- What it does: closes the outer side of a jacking bracket at each corner of a container carrier, and ties the bracket's two side plates together.
- Datum: x outward from the vehicle's side wall, z from the ground.
- Side plates: inner faces 140 apart. Their outer edge rises upright at x 300 from z 325 to 505, then slopes to the wall at z 810.
- A foot plate lies under the bracket at z 325.
- Load: about 60 kN upward at x 130, a quarter of the empty 24 t vehicle.
- Knocks from yard traffic, rain and salt.
- 400 are needed a year.

Jacking bends the bracket by 60 kN x 0.13 m = 7.8 kN·m. The sloping edge passes about 340 mm from the bracket's lower corner at the wall, so this puts roughly 23 kN into it. A strip of 140 x 10 carries this at 16 MPa, so mild steel S235 will do, and the thickness is there for knocks.

One laser-cut strip with a single bend follows both the upright and the sloping edge, which saves a seam at the most exposed corner. The inside radius is 15 mm.

The strip fits between the side plates, with its outer face level with their edges. At the top its inner corner stops about 1 mm short of the wall, which leaves an open groove for the weld.

CAD program (build123d, mm):

```python
"""Jack cover. X runs outward from the side wall, Y up from the ground (the brief's z), and Z across the strip from its middle."""

import math
from build123d import *

END_HALF = 1140
JACK_TIP, JACK_LOW, JACK_SHOULDER, JACK_TOP, JACK_W, JACK_T = 1440, 325, 505, 810, 160, 10
Z = Vector(0, 0, 1)


def folds(line, t, r):
    """For each corner of a folded sheet, whose metal lies left of line: the two ends of its bend on that face, and the bend's centre."""
    points, out = [Vector(*p) for p in line], []
    for a, b, c in zip(points, points[1:], points[2:]):
        d, e = (b - a).normalized(), (c - b).normalized()
        turn = math.atan2(d.cross(e).Z, d.dot(e))
        radius = r + t if turn > 0 else r
        back = radius * math.tan(abs(turn) / 2)
        out.append((b - d * back, b + e * back, b - d * back + Z.cross(d) * math.copysign(radius, turn)))
    return out


def bend_section(start, end, centre, t, left):
    """The metal of one bend, in section."""
    radius = (start - centre).length
    other = radius - t if left else radius + t
    rays = [(start - centre).normalized(), (start + end - centre * 2).normalized(), (end - centre).normalized()]
    return [[centre + ray * size for ray in rays] for size in (radius, other)]


def strip(line, t, r):
    """Section of a folded sheet t thick with inside radius r; the metal lies to the left of line."""
    points = [Vector(*p) for p in line]
    first, last = Z.cross(points[1] - points[0]).normalized() * t, Z.cross(points[-1] - points[-2]).normalized() * t
    ends, edges = [points[0], points[0] + first], [Edge.make_line(points[0], points[0] + first), Edge.make_line(points[-1], points[-1] + last)]
    for (start, end, centre), before in zip(folds(line, t, r), points):
        for k, arc in enumerate(bend_section(start, end, centre, t, (start - before).cross(centre - start).Z > 0)):
            edges += [Edge.make_line(ends[k], arc[0]), Edge.make_three_point_arc(*arc)]
            ends[k] = arc[2]
    edges += [Edge.make_line(ends[0], points[-1]), Edge.make_line(ends[1], points[-1] + last)]
    face = Face(Wire(edges))
    return face if face.normal_at().Z > 0 else -face


JACK_LINE = ((JACK_TIP - END_HALF, JACK_LOW), (JACK_TIP - END_HALF, JACK_SHOULDER), (8, JACK_TOP - 8))

with BuildPart() as cover:
    with BuildSketch():
        add(strip(JACK_LINE, JACK_T, 1.5 * JACK_T))
    extrude(amount=JACK_W / 2 - JACK_T, both=True)

result = cover.part
```
